Please design a lid for the hand window in a robot's lower arm. Fitters open it to reach the harness clamp and an earth screw, so it should come off and go back by hand.

The window is an oval with straight sides, 120 mm wide and 172 high, with full round ends. Its wall is 18 mm thick, but its back is left as cast, so allow for 1 mm more or less. A milled flat of 128 x 180 surrounds it, sunk about 4 to 11 mm into the arm's side. From that flat you have 60 mm of free depth inside. Outside, the forearm swings past, so stay within 10 mm.

The lid carries no load but its own weight, in any position of the arm, and quick stops. It keeps out dust and weld spatter. We build 400 robots a year, with one lid on each.

To go on by hand, the lid should snap in, so I mould it in TPE. That material bends enough for barbs to pass the window and to leave the mould. They point outward, so the core inside the skirt must draw back first, to give the tongues room to bend in.

The rim is 125 x 177 mm and 3 thick. It overlaps the window by 2.5 mm all round and stays on the milled flat. Its outer edge is rounded 2 mm.

Behind it an 8 mm skirt centres the lid, with 0.2 mm of play at its root and 0.4 at its end. The same taper lets it leave the mould.

Two tongues, 44 mm wide, reach through the wall at the straight sides, and their barbs catch behind it. The tips slope inward, so a push is enough to fit the lid.

The barbs' catching faces slope too, to suit the cast wall. Square faces 18.3 mm behind the rim would stay in the window and not catch where the wall is 19 mm thick, and where it is 17 the rim could stand 1.3 mm off the flat and let dust in. So the faces run from 0.4 mm inside the window's edge, 15 mm behind the rim, to 2 mm past that edge at 21 mm, and the tips end at 27. They hold the rim on the flat at any thickness from 17 to 19 mm. At 17 the wall keeps each tongue bent in by 0.4 mm, twice the skirt's play at its root. At 19 it bends them by 1.2 mm, and 0.8 mm of the barb still lies behind the wall.

The lid lies in the flat's recess with only 1.5 mm of room round its rim, too little for a finger. To pull it off by hand, there is a rib in the middle of its face, 40 mm long, 4 thick at its root and 6.5 high. With the 3 mm rim it stands out 9.5 mm, which leaves 0.5 of the 10 mm outside for the moulding's tolerance. The rib runs the long way of the oval, so that a pull bows the lid between the tongues and tips the barbs inward.

The part in CadQuery (millimetres):

```python
"""Oval cover. Its skirt stands in the arm's window, and two tongues with barbs catch behind the wall."""

import cadquery as cq

OVAL = (120, 172)
OVAL_WALL = 18


def stadium(grow, z=0):
    """The oval's outline, grown all round, at height z."""
    r, straight = OVAL[0] / 2 + grow, OVAL[1] - OVAL[0]
    return (
        cq.Workplane(origin=(0, 0, z))
        .moveTo(r, -straight / 2)
        .lineTo(r, straight / 2)
        .tangentArcPoint((-r, r))
        .tangentArcPoint((-r, -r))
        .lineTo(-r, -straight / 2)
        .tangentArcPoint((r, -r))
        .tangentArcPoint((r, r))
        .close()
    )


cover = stadium(2.5).extrude(3).faces(">Z").edges().fillet(2)

# the rib to pull it off by
rib = cq.Sketch().rect(4, 40).vertices().fillet(1)
cover = cover.union(cq.Workplane(origin=(0, 0, 3)).placeSketch(rib).extrude(6.5, taper=1))

skirt = cq.Solid.makeLoft([stadium(-0.2).val(), stadium(-0.4, -8).val()])
hollow = cq.Solid.makeLoft([stadium(-3.2).val(), stadium(-3, -8).val()])
cover = cover.union(cq.Workplane(obj=skirt).cut(cq.Workplane(obj=hollow)))

hook = OVAL_WALL - 3  # the catching faces slope from here, to suit a cast wall 1 mm thinner or thicker
half = [(3, -8), (0.4, -8), (0.4, -hook), (-2, -hook - 6), (1, -hook - 12), (2.7, -hook - 12)]
for side in (-1, 1):
    ends = [
        cq.Wire.makePolygon(
            [cq.Vector(side * (OVAL[0] / 2 - back), end * (22 + z / 50), z) for back, z in half],
            close=True,
        )
        for end in (-1, 1)
    ]
    cover = cover.union(cq.Workplane(obj=cq.Solid.makeLoft(ends)))

result = cover
```
